Mount the pilot's camera in the drone's nose so that its tilt can be set by up to 20° either way and then stays put.

The camera is 19 × 19 mm and 14 mm deep, weighs 8 g, and has an M2 thread in the middle of each side. It should sit with its centre 14 mm ahead of an upright plywood plate, 3 mm thick. That plate has two 2.2 mm holes, 9 mm apart on a level line, at the camera's height. There is free space of 40 mm beside, below and ahead of the camera, but only 10 mm above it, where a foam bar crosses the nose just ahead of the plate.

Flight loads are under 1 N; belly landings and fingers are worse. Vibration from the motor mustn't shake the picture. 3,000 a year.

Two side threads suggest a U with the camera between its ears. I laser-cut it from 1 mm 5052 sheet, which folds without cracking, and bend both ears up at 1 mm inside radius.

The ears stand exactly 19 mm apart. The M2 screws draw them in on the camera, and the friction holds the tilt, so no slot or second screw is needed.

Each ear is 16 mm wide and 19 mm long, with a 2.2 mm pivot hole at 14 mm and rounded corners. At 20° of tilt the camera's lower back edge comes within 4.2 mm of the plywood. The base and the 1.6 mm screw heads take 2.6 mm of that, which leaves 1.6 mm clear.

Two 2.4 mm holes in the base, 9 mm apart, take M2 screws through the plate.

The part in FreeCAD (millimetres):

```python
"""Camera bracket. z points forward from the nose plate; the camera's M2 side screws draw the ears in on it and hold its tilt."""

import FreeCAD as App
import Part
from FreeCAD import Vector

CAMERA = 19
CAMERA_PIVOT = 14
BRACKET_THICK, BRACKET_HIGH, BRACKET_EAR, BRACKET_CORNER, BRACKET_SCREWS, BRACKET_HOLES = 1, 16, 19, 4, 9, (2.2, 2.4)


def block(width, depth, zs, radius):
    """A box centred on x and y between those heights, its bottom edges along y rounded."""
    box = Part.makeBox(width, depth, zs[1] - zs[0], Vector(-width / 2, -depth / 2, zs[0]))
    edges = [e for e in box.Edges if abs(e.CenterOfMass.z - zs[0]) < 1e-4 and abs(e.CenterOfMass.y) < 1e-4]
    return box.makeFillet(radius, edges)


half, t = CAMERA / 2, BRACKET_THICK
part = block(2 * (half + t), BRACKET_HIGH, (0, BRACKET_EAR), 2 * t)
part = part.cut(block(2 * half, 2 * BRACKET_HIGH, (t, 40), t))

ear_corners = [
    e for e in part.Edges
    if abs(e.CenterOfMass.z - BRACKET_EAR) < 1e-4 and abs(abs(e.CenterOfMass.y) - BRACKET_HIGH / 2) < 1e-4
]
part = part.makeFillet(BRACKET_CORNER, ear_corners)

holes = [Part.makeCylinder(BRACKET_HOLES[0] / 2, 2 * CAMERA, Vector(-CAMERA, 0, CAMERA_PIVOT), Vector(1, 0, 0))]
for x in (-BRACKET_SCREWS / 2, BRACKET_SCREWS / 2):
    holes.append(Part.makeCylinder(BRACKET_HOLES[1] / 2, 4 * t, Vector(x, 0, -2 * t)))
part = part.cut(holes)

result = part
Part.show(result)
```
